A 2 m ocean buoy needs weight low down to bring it back upright. Two identical weights lie one on the other on a flat steel tray under the hull, and this is the design of one of them.

Each should weigh between 30 and 40 kg, so that two people can handle it. The tray is 340 mm across and has four holes for M16 bolts on a 260 mm circle, centred on the buoy's axis. The bolts pass through both weights. The weights are lowered through a 670 mm opening above the tray, and the pair may stand 150 mm high. They stay under water for the buoy's whole time at sea. Tray and bolts are of bare stainless steel, and the frame under the tray carries zinc anodes. We use 48 a year, and cost matters more than looks.

Weight counts here only as it acts under water. Iron keeps 86% of its weight there and concrete only 57%, so iron does the job in a much smaller lump. At 48 a year a simple wooden pattern in sand is enough.

The shape is a plain disc, 440 mm across and 32 mm thick. That makes about 4.8 litres, or 35 kg. Two of them stand 64 mm high, well inside the room, and pass the opening easily.

The pattern is flat-backed, so the whole disc lies in one half of the mould. Its rim has 3° of draft, and the edge at the smaller face is rounded by 4 mm. The four 17.5 mm bolt holes are drilled after casting, which needs no cores and keeps both discs in line. Paint covers the iron. At a scratch, contact with the stainless steel would make it rust fast in sea water. The zinc anodes, joined to it through the same steel, prevent that only while they last, so they must be renewed before they are used up.

The model, in CadQuery:

```python
"""Ballast disc."""

import math
import cadquery as cq

BALLAST_D = 440
BALLAST_T = 32
BALLAST_DRAFT = 3
BALLAST_ROUND = 4
BALLAST_BOLT_R = 130
CLEAR = {3: 3.2, 4: 4.5, 5: 5.5, 6: 6.6, 8: 9, 10: 11, 12: 13.5, 16: 17.5}


def polar(r, angle):
    return r * math.cos(math.radians(angle)), r * math.sin(math.radians(angle))


def circle_of(r, count, start=0):
    return [polar(r, start + 360 * k / count) for k in range(count)]


BALLAST_BOLTS = circle_of(BALLAST_BOLT_R, 4)


disc = (
    cq.Workplane("XZ")
    .polyline([
        (0, 0),
        (BALLAST_D / 2 - BALLAST_T * math.tan(math.radians(BALLAST_DRAFT)), 0),
        (BALLAST_D / 2, BALLAST_T),
        (0, BALLAST_T),
    ])
    .close()
    .revolve(360, (0, 0), (0, 1))
    .faces("<Z").edges().fillet(BALLAST_ROUND)
    .faces(">Z").workplane(origin=(0, 0, BALLAST_T))
    .pushPoints(BALLAST_BOLTS)
    .hole(CLEAR[16])
)

result = disc
```
